A walking toy drives its legs through small gears on the outside of its gearbox, and this idler carries the drive from one to the next. It turns on a split stud of 3.8 mm that stands on the gearbox wall. Measured from that wall, the backs of the stud's barbs are at 4.3 mm and its tip at 5.4 mm; the barbs are 4.5 mm across. Its acetal neighbours have 24 teeth of module 0.8, 20° pressure angle and profile shift -0.25, on axes 14.4 mm away. Their teeth run from 1.6 to 5.4 mm off the wall, where a 21 mm disc closes them. It turns at 49 rpm, lightly oiled, and a stall puts 5.3 N on a tooth. A child snaps it on and pulls it off. We need 400,000 a year.

The centre distance leaves room for 12 teeth, and a shift of +0.25 balances the neighbours' and thickens the small gear's roots. I mould it in PA6, because nylon wears less against acetal than acetal does.

The teeth end 0.3 mm short of the neighbour's disc and mesh over 3.5 mm. At 5.3 N that is under 8 MPa at the root. Below them a 13 mm flange gives a broad face to run on the wall. It stays 0.3 mm under the neighbours' teeth and takes the gate on its rim, so no tooth carries a gate mark.

The bore is 4 mm, for 0.2 mm of play. At the outer end it opens into a 5 mm recess that takes the barbs, and about 0.3 mm of end float remains.

The part in build123d (millimetres):

```python
"""Idler. Z runs outward from the toy's middle plane: the gearbox wall is at 14 (case_x), and the idler starts 0.2 off it."""

import math
from build123d import *

hole_d = 4
thick = 5
lead = 0.3
taper = 1
sink_d, sink_h = 5, 1.2             # the barbs' recess: its diameter, and how far its floor lies below the stud's tip
case_x = 14
teeth_x = 15.6


def polar(length, angle, start=(0, 0)):
    return start[0] + length * math.cos(math.radians(angle)), start[1] + length * math.sin(math.radians(angle))


def heading(a, b):
    return math.degrees(math.atan2(b[1] - a[1], b[0] - a[0]))


module = 0.8
idler_teeth = 12
shift = 0.25
idler_d = 13
idler_top = 19.1
idler_stud_tip = 19.4


def contour(corners):
    """A sketch, anticlockwise, through corners (x, y), round centres (x, y, r) and along arcs ("arc", x, y). A negative r is hollow."""
    stops, bulges = [], {}
    for corner in corners:
        if corner[0] == "arc":
            bulges[len(stops) - 1] = corner[1:]
        else:
            stops.append((corner[:2], corner[2] if len(corner) > 2 else 0))
    spans = list(zip(stops, stops[1:] + stops[:1]))
    out = [heading(a, b) - math.degrees(math.acos((ra - rb) / math.dist(a, b))) for (a, ra), (b, rb) in spans]
    edges = []
    for k, ((a, ra), (b, rb)) in enumerate(spans):
        start, end = polar(ra, out[k], a), polar(rb, out[k], b)
        edges.append(Edge.make_three_point_arc(start, bulges[k], end) if k in bulges else Edge.make_line(start, end))
        sweep = (out[(k + 1) % len(spans)] - out[k]) % 360 - 360 * (rb < 0)
        if rb:
            edges.append(Edge.make_three_point_arc(end, polar(rb, out[k] + sweep / 2, b), polar(rb, out[k] + sweep, b)))
    with BuildSketch(mode=Mode.PRIVATE) as sketch:
        add(Face(Wire(edges)))
    return sketch.sketch


def discs(points, diameter):
    with BuildSketch(mode=Mode.PRIVATE) as sketch:
        with Locations(*points):
            Circle(diameter / 2)
    return sketch.sketch


def drafted(face, start, end, angle=taper, bevel=0):
    """The face drawn from level start to level end, narrowing as it goes."""
    way = math.copysign(1, end - start)
    with BuildPart(mode=Mode.PRIVATE) as step:
        extrude(Pos(0, 0, start) * face, amount=abs(end - start), dir=(0, 0, way))
        if angle:
            sides = [f for f in step.faces() if abs(f.normal_at().Z) < 0.5]
            draft(sides, Plane((0, 0, start), z_dir=(0, 0, way)), angle)
        if bevel:
            chamfer(step.faces().sort_by(Axis.Z)[-1 if way > 0 else 0].outer_wire().edges(), bevel)
    return step.part


def pad(sketch, start, end, angle=taper, bevel=0, mode=Mode.ADD):
    add([drafted(face, start, end, angle, bevel) for face in sketch.faces()], mode=mode)


def turn(profile, at=((0, 0),), plane=Plane.XY, mode=Mode.ADD):
    """A profile of (radius, height), revolved about the plane's normal at each place."""
    with BuildPart(mode=Mode.PRIVATE) as step:
        revolve(Plane.XZ * contour(profile), Axis.Z)
    add([plane * Pos(*place) * step.part for place in at], mode=mode)


def pivot_hole(points, low=0, high=thick, barb_at=None):
    """A running hole whose far end is recessed for the barb."""
    seat = high - sink_h if barb_at is None else barb_at
    way, r = math.copysign(1, high - low), hole_d / 2
    turn([(0, low), (r + lead, low), (r, low + way * lead), (r, seat), (sink_d / 2, seat), (sink_d / 2 + 0.05, high), (0, high)], points, mode=Mode.SUBTRACT)


def gear_outline(m, teeth, x):
    """Involute teeth of 20 degrees with profile shift x and a backlash of 0.2 modules; a tooth stands on +X."""
    pressure = math.radians(20)
    r = m * teeth / 2
    base, root, tip = r * math.cos(pressure), r - m * (1.25 - x), r + m * (1 + x)
    involute = lambda a: math.tan(a) - a
    spread = lambda at: math.degrees((math.pi / 2 + 2 * x * math.tan(pressure) - 0.1) / teeth + involute(pressure) - involute(math.acos(min(base / at, 1))))
    start = max(base, root)
    middle = (start + tip) / 2
    corners = []
    for k in range(teeth):
        flank = lambda side, at: polar(at, 360 * k / teeth + side * spread(at))
        foot = lambda side: [flank(side, root)] if root < base - 0.05 else []
        corners += foot(-1) + [flank(-1, start), ("arc", *flank(-1, middle)), flank(-1, tip), flank(1, tip), ("arc", *flank(1, middle)), flank(1, start)] + foot(1)
    return contour(corners)


foot = case_x + 0.2
with BuildPart() as part:
    pad(discs([(0, 0)], idler_d), foot, teeth_x - 0.3)
    pad(gear_outline(module, idler_teeth, shift), teeth_x - 0.3, idler_top, 0)
    pivot_hole([(0, 0)], foot, idler_top, idler_stud_tip - sink_h)

result = part.part
```
